The fixed part of an unmanned aircraft's tailplane spans 1,104 mm between two booms, and this is its outer surface, bonded to seven ribs and a rear web that stand 35 mm high. The web's front face is 324 mm behind the leading edge; the elevator hinges at 370 mm, at mid height, and has a nose radius of 18 mm. A servo goes in from below on a hatch of 114 x 106 mm, whose edges lie 59 to 173 mm to port of the middle and 199 to 305 mm from the leading edge. Full elevator at 45 m/s loads the tail with 530 N; 12 are built a year.

One sheet wrapped round the leading edge gives a closed nose with no joint in the airflow, and the open back lets ribs and web slide in. The blank is about 728 x 1,104 mm of 0.6 mm 6061-T6, cut by laser, rolled and folded.

As a beam between the booms the tailplane bends with 530 x 1.1 / 8 = 73 N m. Two skins 36 mm apart take that at about 11 MPa, far below the 240 MPa at which the sheet yields. It buckles long before, though: between ribs 200 mm apart, the 274 mm of flat sheet from nose to web wrinkles at 1.3 to 3 MPa, depending on how firmly the ribs hold it. So the bare skin as drawn does not keep its shape under full elevator. Before it is built in, it must be backed with rigid PVC foam of 60 kg/m3, 10 mm thick, bonded inside both faces between the ribs, from nose to web, which lifts that limit to about 20 MPa. Above the hatch the servo leaves room for only 4 mm, which is enough on so small a patch; the hatch and its frame stay free of foam. The foam is asked of the designer of the ribs and web, as twelve pieces, two to each bay, that weigh about 0.33 kg together. They go in through the open back before the ribs, and leave 15 mm between them for the servo's lead.

The section is symmetrical, since the tail pushes both up and down. Its flat faces blend through a radius of about 120 mm into a 10.8 mm nose. Plain rolls can make the blend but not the nose, since rolls long enough for this sheet are themselves some 50 mm thick; the nose is folded last, over a bar of about 17 mm, from which the sheet springs back to size. The rear edges stop at 357 mm, 13 mm short of the hinge, so they shroud the elevator's nose without touching it. The only opening is in the underside, 115 x 107 mm, which leaves the hatch 0.5 mm all round.

The model, in FreeCAD:

```python
"""Tailplane skin."""

import math
import FreeCAD as App
import Part
from FreeCAD import Vector


def sin(degrees):
    return math.sin(math.radians(degrees))


def cos(degrees):
    return math.cos(math.radians(degrees))


FLAT = 2
SHROUD = 13
HARD_RIB_T = 10
SERVO = (70, 100, 30)
ARM_X = (2, 8)
LINK = 150
HATCH = ((-86, 28), (-21, 85))
TAIL_SKIN, TAIL_INNER, TAIL_LEAD = 0.6, 35, (10.8, 70)
TAIL_Y = 3815
ELEVATOR_Y = 4185
TAIL_LUGS = (-547, 0, 547)
ELEVATOR_HORN = 150
TAIL_X = TAIL_LUGS[-1] + HARD_RIB_T / 2


def block(x, y, z, place=Vector()):
    """A block between two values on each axis."""
    corner = Vector(min(x), min(y), min(z)) + place
    return Part.makeBox(abs(x[1] - x[0]), abs(y[1] - y[0]), abs(z[1] - z[0]), corner)


def toward(heading):
    """The unit vector of a heading in the YZ plane, from +y toward +z."""
    return Vector(0, cos(heading), sin(heading))


def contour(start, heading, steps, inset=0):
    """Edges of a path of flats (length) and clockwise arcs (outer radius, degrees), moved inward by inset."""
    here, edges = Vector(0, *start) + toward(heading - 90) * inset, []
    for step in steps:
        if isinstance(step, tuple):
            radius = step[0] - inset
            centre = here + toward(heading - 90) * radius
            middle, end = [centre + toward(heading + 90 - step[1] * f) * radius for f in (0.5, 1)]
            edges.append(Part.Arc(here, middle, end).toShape())
            heading -= step[1]
        else:
            end = here + toward(heading) * step
            edges.append(Part.LineSegment(here, end).toShape())
        here = end
    return edges


def strip(path, thickness, inset=0):
    """The section of a sheet whose outside follows a path."""
    outer, inner = contour(*path, inset), contour(*path, inset + thickness)
    last = Part.LineSegment(outer[-1].Vertexes[-1].Point, inner[-1].Vertexes[-1].Point).toShape()
    first = Part.LineSegment(inner[0].Vertexes[0].Point, outer[0].Vertexes[0].Point).toShape()
    return Part.Face(Part.Wire([*outer, last, *reversed(inner), first]))


def tail_path(chord):
    """The section of tailplane and fins, from the leading edge at u = 0."""
    half, (r, a) = TAIL_INNER / 2 + TAIL_SKIN, TAIL_LEAD
    cheek = (half - r * sin(a) - FLAT * cos(a)) / (1 - sin(a))
    flat = chord - r * (1 - cos(a)) - FLAT * sin(a) - cheek * cos(a)
    return (chord, -half), 180, [flat, (cheek, 90 - a), FLAT, (r, 2 * a), FLAT, (cheek, 90 - a), flat]


def servo_place(hinge, inner):
    """The servo of a hinge at (s, h), lying on a hatch whose inner face is at h = inner. The horn's middle is at x = 0."""
    h = inner + SERVO[2] / 2
    return Vector(-sum(ARM_X) / 2, hinge[0] - math.sqrt(LINK ** 2 - (hinge[1] - h) ** 2), h)


TAIL_SERVO = servo_place((0, 0), -TAIL_INNER / 2)


def hatch_opening(servo):
    return block((HATCH[0][0] - 0.5, HATCH[0][1] + 0.5), (HATCH[1][0] - 0.5, HATCH[1][1] + 0.5), (-SERVO[2], 0), servo)


TAIL_CHORD = ELEVATOR_Y - TAIL_Y

# foam of 10, a piece of its own that is not drawn here, must be bonded inside both faces to keep them from buckling between the ribs
section = strip(tail_path(TAIL_CHORD - SHROUD), TAIL_SKIN)
skin = section.translated(Vector(-TAIL_X, 0, 0)).extrude(Vector(2 * TAIL_X, 0, 0))
skin = skin.cut(hatch_opening(Vector(ELEVATOR_HORN, TAIL_CHORD, 0) + TAIL_SERVO))

result = skin
Part.show(result)
```
